Design the 720 mm beam of a belt-driven axis, 400 a year, for dry indoor machines. Heights are from the bed and widths from the centreline. It holds two 6 mm hardened shafts at ±16.5 mm, 28.5 mm high, whose outer sides stay open to 17 mm grooved rollers centred at ±27 mm. A 20 mm wide belt runs above it at 30.3 to 34.1 mm, with a 22.8 mm wide clamp plate travelling down to 28 mm and clamp ears passing at 33.6 mm, and returns at 7.9 to 11.7 mm. Each end takes a housing on four M4 screws at (±9.5, 23) and (±4, 17.5) mm, pressed on by up to 1.4 kN of belt load. M5 T-slot nuts 10 mm wide hold it to the bed anywhere along its length, and M3 nuts 7 mm wide hold sensors on either flank, 12 mm high.

Everything the beam has to hold runs its full length, so one extruded section in 6063-T6 does it all, and only the end faces and M4 threads are machined.

The section is 45 mm wide at the foot, 35 mm at the neck and 33 mm high. Each shaft's axis lies 1 mm inside the neck's flank. The groove therefore wraps more than half of the shaft and holds it, while 2 mm stands out for the rollers. The lips can be extruded 0.3 mm open and rolled down once the shaft is in.

The trough is 24 mm wide with its floor at 27 mm, which leaves the clamp plate 0.6 mm at each side and 1 mm below. The return passage, 23 x 7 mm, clears the belt by at least 1.4 mm. One slot in the foot and one in each flank take the nuts. Three closed voids save metal. The end threads are 12 mm deep.

The model, in CadQuery:

```python
"""Profile."""

import cadquery as cq

TAP_DRILL = {3: 2.5, 4: 3.3, 5: 4.2}
DRILL_PAST = 1.3  # drilled beyond a thread's end
STROKE = 600
PROFILE_L, PROFILE_W, PROFILE_H = STROKE + 120, 45, 33
SHOULDER_Z, SHOULDER_R, NECK_W, EDGE_R = 21, 1.5, 35, 0.5
TROUGH_W, TROUGH_Z = 24, 27
PASSAGE_W, PASSAGE_H, PASSAGE_Z = 23, 7, 10  # the belt's return run
SIDE_SLOT_Z, SIDE_SLOT_MOUTH, SIDE_SLOT_LIP, SIDE_SLOT_W, SIDE_SLOT_DEPTH = 12, 4.5, 1.5, 7.5, 8
FOOT_SLOT_MOUTH, FOOT_SLOT_LIP, FOOT_SLOT_W, FOOT_SLOT_DEPTH = 6.2, 1.8, 10.4, 5  # slot 6, for M5 T-slot nuts
VOIDS = [(-14, 3.25, 14, 3.5), (14, 3.25, 14, 3.5), (0, 23.5, 11, 4)]  # y, z, width, height
END_SCREWS = [(-9.5, 23), (-4, 17.5), (4, 17.5), (9.5, 23)]  # y, z
END_THREAD = 12
GUIDE_D, GUIDE_Y, GUIDE_Z = 6, 16.5, 28.5


def bars(points, width, height):
    """Rectangular bars along the whole profile, centred on points (y, z)."""
    return end_plane.pushPoints(points).rect(width, height).extrude(PROFILE_L)


def thread_holes(size, depth):
    """Blind tapped holes in the end at -x, with the tap drill's run-on."""
    holes = end_plane.pushPoints(END_SCREWS)
    drilled = holes.circle(TAP_DRILL[size] / 2).extrude(depth + DRILL_PAST)
    return holes.circle(size / 2).extrude(depth).union(drilled)


def on_shoulder(v):
    return abs(v.y) > NECK_W / 2 + 1 and v.z > SHOULDER_Z - 2 * SHOULDER_R


lift = 0  # with lift, the lips over the guide shafts stand open

end_plane = cq.Workplane("YZ", origin=(-PROFILE_L / 2, 0, 0))
side_slot_y = (PROFILE_W - SIDE_SLOT_LIP - SIDE_SLOT_DEPTH) / 2
foot_slot_h = FOOT_SLOT_DEPTH - FOOT_SLOT_LIP

profile = (
    cq.Workplane("XY")
    .box(PROFILE_L, PROFILE_W, SHOULDER_Z, centered=(True, True, False))
    .edges("|X and >Z")
    .fillet(SHOULDER_R)
    .union(bars([(0, (PROFILE_H + lift) / 2)], NECK_W, PROFILE_H + lift))
    .cut(bars([(0, TROUGH_Z + PROFILE_H / 2)], TROUGH_W, PROFILE_H))
    .cut(bars([(-PROFILE_W / 2, SIDE_SLOT_Z), (PROFILE_W / 2, SIDE_SLOT_Z)], 2 * SIDE_SLOT_DEPTH, SIDE_SLOT_MOUTH))
    .cut(bars([(-side_slot_y, SIDE_SLOT_Z), (side_slot_y, SIDE_SLOT_Z)], SIDE_SLOT_DEPTH - SIDE_SLOT_LIP, SIDE_SLOT_W))
    .cut(bars([(0, 0)], FOOT_SLOT_MOUTH, 2 * FOOT_SLOT_DEPTH))
    .cut(bars([(0, FOOT_SLOT_LIP + foot_slot_h / 2)], FOOT_SLOT_W, foot_slot_h))
    .edges("|X")
    .filter(lambda e: not on_shoulder(e.Center()))
    .fillet(EDGE_R)
)

guides = [(-GUIDE_Y, GUIDE_Z + lift / 2), (GUIDE_Y, GUIDE_Z + lift / 2)]
profile = profile.cut(end_plane.pushPoints(guides).circle((GUIDE_D + lift) / 2).extrude(PROFILE_L))

for y, z, width, height in [(0, PASSAGE_Z, PASSAGE_W, PASSAGE_H), *VOIDS]:
    profile = profile.cut(bars([(y, z)], width, height).edges("|X").fillet(1))

threads = thread_holes(4, END_THREAD)
result = profile.cut(threads).cut(threads.mirror("YZ"))
```
